Under each side of a transfer cart, an electrics bay is open to the floor, and has to be shut against splashes and hands while cooling air still passes. On one side, two fans push 110 m³/h out this way. The opening is 818 mm long; across, it runs from 430 to 935 mm from the cart's centreline. M6 threads face down at 400 and 767 mm from the centreline, each row at the middle of the length and 300 mm to either side. All the frame's undersides are level, 85 mm above the floor, and the cart is low, so little may hang below them. The same piece should fit both sides. It is taken off for service. 80 a year.

It carries nothing, so I cut it from 2 mm mild steel sheet and leave it flat. At 830 x 568 mm it laps the frame on every side of the opening, and takes only 2 mm of ground clearance besides the screw heads.

Air passes through twelve slots of 200 x 8 mm, in four rows of three. Eight millimetres is too narrow for a finger. Together they open about 19,000 mm², so 110 m³/h leaves at only 1.6 m/s, and the fans hardly feel it.

Six 7 mm holes match the M6 threads, with some play for a welded frame. Both sides have the same threads, so half a turn in its own plane makes the plate fit the other side.

The part in CadQuery (millimetres):

```python
"""Belly plate. Shuts a side bay against splashes and hands; cooling air passes through its slots."""

import cadquery as cq

WIDTH = 2000
SKIN, GUARD = 2, 3  # wall panels; corner covers, hatches, doors and top covers
SKIN_Y = WIDTH / 2 - GUARD
FRAME_Y = SKIN_Y - SKIN
POST = 60
LONG_Y, CROSS_X = 400, 415
INNER_Y = FRAME_Y - POST
BAY_Y = LONG_Y - POST / 2
SERVICE_SCREWS = (-300, 0, 300)
BAR_Y = 767
BELLY_Y, BELLY_SCREWS = (BAY_Y + 12, INNER_Y + 15), [(x, y) for x in SERVICE_SCREWS for y in (LONG_Y, BAR_Y)]
AIR_SLOT, AIR_PITCH = (200, 8), 24  # too narrow for a finger
JACK_Y = 650
SKIN_HOLE = 7


plate = (
    cq.Workplane("XY", origin=(0, sum(BELLY_Y) / 2, 0))
    .rect(2 * CROSS_X, BELLY_Y[1] - BELLY_Y[0])
    .extrude(SKIN)
    .edges("|Z")
    .fillet(5)
    .faces(">Z")
    .workplane(origin=(0, JACK_Y, 0))
    .rarray(AIR_SLOT[0] + 40, AIR_PITCH, 3, 4)
    .slot2D(*AIR_SLOT)
    .cutThruAll()
    .faces(">Z")
    .workplane(origin=(0, 0, 0))
    .pushPoints(BELLY_SCREWS)
    .hole(SKIN_HOLE)
)

result = plate
```
